Battery film is welded by a hot bar at 180 to 200 °C, pressed down with up to 1,000 N. The seam is 200 mm long and 5 mm wide, and the film behind it must stay cool. Take the middle of the seam's front edge as datum, with y back and z up. A carrier 24 mm deep seats on the bar at z 25, with M4 screws at x ±30 and ±90, y 18. The heat comes from an 800 W cartridge, 8 × 198 mm, which must slide out endways. At z 15.5 the back, at y 24, takes an M6 thermocouple at x 0, an M3 earth screw at x −20 and a cut-out with M3 screws at x −72 and −48. One hundred are needed a year.

The seam wants one temperature along 200 mm. Brass conducts about seven times better than stainless steel, cuts cleanly and keeps its strength at 200 °C, where hardened aluminium slowly softens. The bar weighs about 0.76 kg, so 800 W lifts it by 160 K in roughly a minute.

It is milled from bar. The land is 5 mm wide at the front edge. Behind it the underside rises at 45° to 6 mm, so the film beyond the seam doesn't touch hot metal.

The heater's bore runs right through, at y 9.5 and z 15.5. That leaves 11.5 mm of brass between bore and land to even out the heat. Three M3 set screws from the front hold the cartridge in its bore. The M4 threads from above are 8 mm deep and pass 2.5 mm behind the bore. The thermocouple's hole ends about 1 mm from the bore, so it follows the heater closely.

CAD program (FreeCAD, mm):

```python
"""Sealing bar. The origin is the middle of the land's front edge."""

from math import radians, tan

import FreeCAD as App
import Part
from FreeCAD import Vector

DOWN = Vector(0, 0, -1)
RIGHT = Vector(1, 0, 0)
BACK = Vector(0, 1, 0)
FRONT = Vector(0, -1, 0)
SIDES = (1, -1)  # right, left
PITCH = {3: 0.5, 4: 0.7, 5: 0.8, 6: 1, 8: 1.25}
DRILL_POINT = 140
BAR_L, BAR_D, BAR_H, LAND, RELIEF = 200, 24, 25, 5, 6
HEATER_D = 8
HEATER_Y = 9.5
HEATER_Z = 15.5
HEATER_SCREW_X = (-81, 0, 81)
BAR_SCREW_X = (-90, -30, 30, 90)
BAR_SCREW_Y = 18
CUT_OUT_X = -60
CUT_OUT_PITCH = 24
BAR_EARTH_X = -20


def holes(points, way, d, depth):
    return [Part.makeCylinder(d / 2, depth, Vector(*at), way) for at in points]


def cones(points, way, d, end_d, depth):
    return [Part.makeCone(d / 2, end_d / 2, depth, Vector(*at), way) for at in points]


def drilled(points, way, d, depth, angle=DRILL_POINT):
    """Blind holes that end in the drill's point."""
    ends = [Vector(*at) + way * depth for at in points]
    return holes(points, way, d, depth) + cones(ends, way, d, 0, d / 2 / tan(radians(angle / 2)))


def tapped(points, way, d, depth):
    """Blind threads, drilled three pitches deeper."""
    return holes(points, way, d, depth) + drilled(points, way, round(d - PITCH[d], 1), depth + 3 * PITCH[d])


def bar_holes(front, side):
    """For heater, sensors and screws; side -1 would mirror the earth and cut-out holes in x."""
    tools = holes([(-BAR_L / 2, HEATER_Y, HEATER_Z)], RIGHT, HEATER_D, BAR_L)  # H7, for the cartridge heater
    tools += holes([(x, front, HEATER_Z) for x in HEATER_SCREW_X], BACK, 3, HEATER_Y - front)
    tools += tapped([(x, BAR_SCREW_Y, BAR_H) for x in BAR_SCREW_X], DOWN, 4, 8)
    tools += tapped([(0, BAR_D, HEATER_Z)], FRONT, 6, 5.5)  # thermocouple
    tools += tapped([(side * x, BAR_D, HEATER_Z) for x in (BAR_EARTH_X, *[CUT_OUT_X + s * CUT_OUT_PITCH / 2 for s in SIDES])], FRONT, 3, 6.5)  # earth and cut-out
    return tools


corners = [(0, 0), (LAND, 0), (LAND + RELIEF, RELIEF), (BAR_D, RELIEF), (BAR_D, BAR_H), (0, BAR_H)]
outline = Part.makePolygon([Vector(-BAR_L / 2, y, z) for y, z in corners + corners[:1]])
part = Part.Face(outline).extrude(RIGHT * BAR_L)
part = part.cut(bar_holes(0, 1)).removeSplitter()

result = part
Part.show(result)
```
